This is one of two side plates of a boom that carries a water hose over a robot's brush hoods. Datum: the post's axis at the underside of the hub; x along the boom, z up, mm.

The hub is 68 high and reaches from x −22 to 38, with M4 threads at x ±16, z 7 and 61. An M10 eye bolt with a 25 collar enters it through this plate at (25.5, 25); the safety line pulls it straight out with 1700 N. The hose block at the tip spans x 643 to 683, centred on z 100, with M4 threads at (655, 90) and (655, 110).

The second plate stands 38.1 away, and a 10 hose runs between them. A lifted spray bar comes up to z 40 at x 456. At the tip the hose pulls with 100 N, 17 degrees downward, and 3 kg hang 104 beyond it. Outdoor use, 60 a year.

The load mostly bends the boom downward, so the plate should be deep at the hub and slim at the tip. It tapers from 68 mm to 32 mm and rises as it goes. At x 456 its lower edge is at z 59, which clears the spray bar by 19 mm.

I laser-cut it from 6061 sheet, 2.3 mm thick, and anodise it. The weakest section is at x 330, where holes leave the two plates a section modulus of 1370 mm3 together. The moment there is 27 N m, so the stress is 20 MPa. Thinner sheet would carry that too, but would dent more easily in handling.

Thin plates need tying together. Besides the hub's and the tip's holes there are seven 4.5 mm holes for spacers: three pairs along the upper and lower edges, and one in a short tail behind the hub. The hose passes between the pairs.

The eye bolt gets an 11 mm hole. Its collar bears round it, and the line's pull goes into the hub.

The model, in CadQuery:

```python
"""Boom eye plate, drawn flat: X runs along the boom from the post's axis and Y is up. The hub's underside lies at Y 262, so all heights here are 262 more than from the datum."""

import cadquery as cq

BOOM_T = 2.28
CLEAR = {3: 3.4, 4: 4.5, 5: 5.5, 6: 6.6, 8: 9, 10: 11, 12: 13}
HEAD_L = 44.45
HEAD_Z = (262, 330)
BOOM_L = 683
TIP_Z = 362
TIP_L = 40
BOOM_TAIL = -44
EYE_AT = (25.5, 287)
EYE_THREAD = (10, 17)
BOOM_KNEE, TIP_EDGES = BOOM_L - TIP_L, (TIP_Z - 16, TIP_Z + 16)
BOOM_RISE = [(tip - root) / (BOOM_KNEE - HEAD_L / 2) for root, tip in zip(HEAD_Z, TIP_EDGES)]  # of the lower and the upper edge
HEAD_SCREWS = [(x, z) for x in (-16, 16) for z in (269, 323)]
TIP_SCREWS = [(BOOM_L - 28, TIP_Z + z) for z in (-10, 10)]
BOOM_SPACERS = [(-35, 322)] + [(x, HEAD_Z[edge] + BOOM_RISE[edge] * (x - HEAD_L / 2) + inset) for x in (146, 330, 514) for edge, inset in ((1, -7), (0, 7))]


def make_boom_plate():
    low, high = HEAD_Z
    return (
        cq.Workplane("XY")
        .polyline([(-HEAD_L / 2, low), (HEAD_L / 2, low), (BOOM_KNEE, TIP_EDGES[0]), (BOOM_L, TIP_EDGES[0]), (BOOM_L, TIP_EDGES[1]), (BOOM_KNEE, TIP_EDGES[1]),
                   (HEAD_L / 2, high), (BOOM_TAIL, high), (BOOM_TAIL, high - 16), (-HEAD_L / 2, high - 22)])
        .close()
        .extrude(BOOM_T)
        .edges("|Z")
        .filter(lambda e: not 0 < e.Center().x < BOOM_L - 1)
        .fillet(3)
        .pushPoints(HEAD_SCREWS + TIP_SCREWS + BOOM_SPACERS)
        .circle(CLEAR[4] / 2)
        .cutBlind(BOOM_T)
    )


blank = make_boom_plate()
eye_hole = cq.Workplane("XY").center(*EYE_AT).circle(CLEAR[EYE_THREAD[0]] / 2).extrude(BOOM_T)  # for the safety line's eye

result = blank.cut(eye_hole)
```
